Moving core of a small oil-filled solenoid. Heights are from the top of the pilot pin that it lifts, valve shut.

- It slides in a non-magnetic tube, bore 11.5, for 2.5 mm, and must displace oil freely.
- Fixed pole above: rim at +26.5, with a recess tapering from 9.8 across at the rim to 8.7 at its floor, +29. The armature must stop on that floor and touch nowhere else.
- Pin: head 6.4 across and 1.8 high, neck 3. It is hooked in before assembly, needs a little float, and takes 14 N to lift.
- An override rod, 1.5 across, comes down the centre. Its head, 2.9 across, spans +3.3 to +4.2. Raised by 1 mm, it must begin to lift the armature.
- Return spring: 4.4 outside, fitted at 16 long against the pole floor.
- The poppet's top is at -7.
- 10,000 a year, at low cost.

Low-carbon 11SMnPb30 carries flux well enough once annealed and turns quickly, which suits the cost aim better than a soft-magnetic alloy. The blank is turned, its slots are milled, and the outside is ground to 11.4 mm for 0.1 mm play in the tube.

The top is a cone that follows the pole's recess with 0.15 mm of radial clearance. Its shoulder stays 0.3 mm short of the pole's rim, so only the flat top lands.

A T-slot runs right across the foot, with a 4 mm throat and a 7 mm slot 2 mm high. It is open at both ends, so the pin slides in from the side and stock cutters make it. Above it a 3.3 mm recess takes the rod's head. The recess ends in a shelf 1 mm above that head, pierced by a 2 mm passage.

The spring has a 4.7 mm pocket, 13.5 mm deep. A 2 mm wide slot down one side lets oil past.

CAD program (OpenSCAD, mm):

```openscad
// Armature. z = 0 is its foot, 4 mm below the top of the pilot pin; the cone points up.

$fn = 96;

TAN30 = tan(30);
EDGE = 0.3;  // broken edges
STROKE = 2.5;  // armature, pilot pin and poppet
NOTCH = 0.8;
IDLE = 1;  // the rod rises so far before it lifts the armature
ROD_DROP = STROKE + NOTCH;  // from the rod's head at rest down to the top of the pilot pin, valve shut
CAGE_L = 29.5;
SEAT_D = 9;
SEAT_Z = 8;
ADAPTER_L = 24.7;
CAGE_FLOOR_Z = 12.2;
SOCKET_L = 7;
STEM_D = 15.8;
TUBE_L = 33.7;
TUBE_BORE = 11.5;  // annealed by brazing, the tube yields at 2.7 times the working pressure
SPIGOT_L = 7.2;
CONE_D = 9.8;
CONE_H = 2.5;
CONE_TAPER = 2 * tan(12);
ROD_PASSAGE_D = 2;
POPPET_NOSE_D = 8;
CUP_Z = 13;
PILOT_HOLE_D = 0.75;
PILOT_LEAD_D = 1.15;
TIP_D = 0.4;
PIN_L = 15;
ARMATURE_D = TUBE_BORE - 0.1;
ARMATURE_CONE_D = CONE_D - 0.3;
T_THROAT = 4;
T_WIDTH = 7;
T_LIP = 2;
T_HEIGHT = 2;
ROD_HEAD_L = 0.9;
RECESS_D = 3.3;
RECESS_L = T_LIP + T_HEIGHT + ROD_DROP + ROD_HEAD_L + IDLE;
SPRING_POCKET_D = 4.7;
SPRING_POCKET_L = 13.5;
OIL_SLOT_W = 2;
OIL_SLOT_R = 4.5;
ADAPTER_AT = CAGE_L - CAGE_FLOOR_Z;
TUBE_AT = ADAPTER_AT + ADAPTER_L - SOCKET_L;
POLE_AT = TUBE_AT + TUBE_L - SPIGOT_L;
POPPET_AT = SEAT_Z - (SEAT_D - POPPET_NOSE_D) / 2;
PIN_AT = POPPET_AT + CUP_Z - (PILOT_LEAD_D - PILOT_HOLE_D) / 2 - (PILOT_HOLE_D - TIP_D) / 2 / TAN30;
ARMATURE_AT = PIN_AT + PIN_L - T_LIP - T_HEIGHT;
ARMATURE_L = POLE_AT + CONE_H - STROKE - ARMATURE_AT;
eps = 0.01;

// A half section to revolve about Z, from [diameter, height] corners.
module half_section(corners) {
    polygon([for (c = corners) [c[0] / 2, c[1]]]);
}

// A box centred on Z that stands on z = 0.
module slot(size) {
    translate([-size[0] / 2, -size[1] / 2, 0]) cube(size);
}

cone_z = ARMATURE_L - CONE_H - EDGE;  // the shoulder stays clear of the pole's rim

module armature() {
    difference() {
        rotate_extrude() half_section([
            [0, 0], [ARMATURE_D - 2 * EDGE, 0], [ARMATURE_D, EDGE],
            [ARMATURE_D, cone_z - EDGE], [ARMATURE_D - 2 * EDGE, cone_z],
            [ARMATURE_CONE_D + EDGE * CONE_TAPER, cone_z],
            [ARMATURE_CONE_D - CONE_H * CONE_TAPER, ARMATURE_L], [0, ARMATURE_L]
        ]);

        // rod passage and spring pocket
        translate([0, 0, -eps]) cylinder(d = ROD_PASSAGE_D, h = ARMATURE_L + 2 * eps);
        translate([0, 0, ARMATURE_L - SPRING_POCKET_L])
            cylinder(d = SPRING_POCKET_D, h = SPRING_POCKET_L + eps);

        // recess for the rod's head
        translate([0, 0, -eps]) cylinder(d = RECESS_D, h = RECESS_L + eps);

        // T-slot
        translate([0, 0, -eps]) slot([STEM_D, T_THROAT, T_LIP + 2 * eps]);
        translate([0, 0, T_LIP]) slot([STEM_D, T_WIDTH, T_HEIGHT]);

        // oil slot
        translate([-OIL_SLOT_W / 2, OIL_SLOT_R, -eps])
            cube([OIL_SLOT_W, ARMATURE_D, ARMATURE_L + 2 * eps]);
    }
}

armature();
```
